A small balancing robot stands on two of these, on a smooth bench top. The wheel axis is 42 mm above the bench. Each tyre carries 2 N and must pass about 0.4 N of push in either direction without slipping, many times a second. Now and then it takes a 30 N knock.

It fits a nylon rim with a seat 60 mm in diameter, 11.6 mm wide between flanges that are 63 mm across. The technician fits it without tools or glue. Inboard, the gearbox leaves 9 mm free from the wheel's mid-plane.

Tooling money is short: 1,000 euros at most. We will need 40 tyres a year.

Grip comes first, so the tyre is natural rubber, 84 mm in diameter with a round crown 16 mm wide. It is hollow with a 1.6 mm wall, which gives a little under a knock.

The bore is 58.8 mm. On the 60 mm seat the rubber stretches by 2%, which holds it without glue, and the beads fill the 11.6 mm between the flanges.

The hollow decides the mould. Two open plates meet at the crown, and a loose core forms the inside. The tyre is open between its beads, so the cured part can be stretched off the core by hand. No sliding tool is needed.

Cross grooves, 1 mm wide and 0.6 mm deep, run down both shoulders, 44 a side and staggered. They stop 0.6 mm short of the middle, so the plates part on a plain band and each plate lifts straight off.

The model, in CadQuery:

```python
"""Tyre."""

import math

import cadquery as cq

TYRE_D = 84
TYRE_W = 16
TYRE_WALL = 1.6
TYRE_STRETCH = 0.6  # on the radius
TREAD_COUNT = 44
TREAD_W = 1
TREAD_DEPTH = 0.6
RIM_D = 63
RIM_W = 14
RIM_FLANGE = 1.2
RIM_SEAT_D = 60

crown = TYRE_W / 2
middle = TYRE_D / 2 - crown
bore = RIM_SEAT_D / 2 - TYRE_STRETCH
bead = RIM_W / 2 - RIM_FLANGE

groove = (
    cq.Workplane("XZ", origin=(middle, 0, 0))
    .circle(crown + 1)
    .circle(crown - TREAD_DEPTH)
    .extrude(TREAD_W / 2, both=True)
    .intersect(
        cq.Workplane("XY")
        .box(crown, 2 * TREAD_W, crown, centered=(False, True, False))
        .translate((middle + crown / 3, 0, 0.6))
    )
)

# the tyre is hollow
room = crown - TYRE_WALL
room_x = bore + crown / 2
room_z = math.sqrt(room**2 - (middle - room_x) ** 2)
lip = bead - TYRE_WALL
angle = math.acos((room_x - middle) / room) - 1 / room  # end of the 1 mm chamfer
chamfer_x = middle + room * math.cos(angle)
chamfer_z = room * math.sin(angle)

side_x = RIM_D / 2 + 0.1
side_z = math.sqrt(crown**2 - (middle - side_x) ** 2)

tyre = (
    cq.Workplane("XZ")
    .moveTo(side_x, side_z)
    .threePointArc((TYRE_D / 2, 0), (side_x, -side_z))
    .lineTo(side_x, -bead)  # beads, between the rim's flanges
    .lineTo(bore, -bead)
    .lineTo(bore, -lip)
    .lineTo(room_x, -lip)
    .lineTo(room_x, 1 - room_z)
    .lineTo(chamfer_x, -chamfer_z)
    .threePointArc((middle + room, 0), (chamfer_x, chamfer_z))
    .lineTo(room_x, room_z - 1)
    .lineTo(room_x, lip)
    .lineTo(bore, lip)
    .lineTo(bore, bead)
    .lineTo(side_x, bead)
    .close()
    .revolve(360, (0, 0), (0, 1))
)

# cross grooves, staggered from side to side
upper = groove.val()
lower = groove.mirror("XY").rotate((0, 0, 0), (0, 0, 1), 180 / TREAD_COUNT).val()
for side in (upper, lower):
    tyre = tyre.cut(
        cq.Workplane("XY")
        .polarArray(0, 0, 360, TREAD_COUNT)
        .eachpoint(lambda loc: side.moved(loc))
    )

result = tyre
```
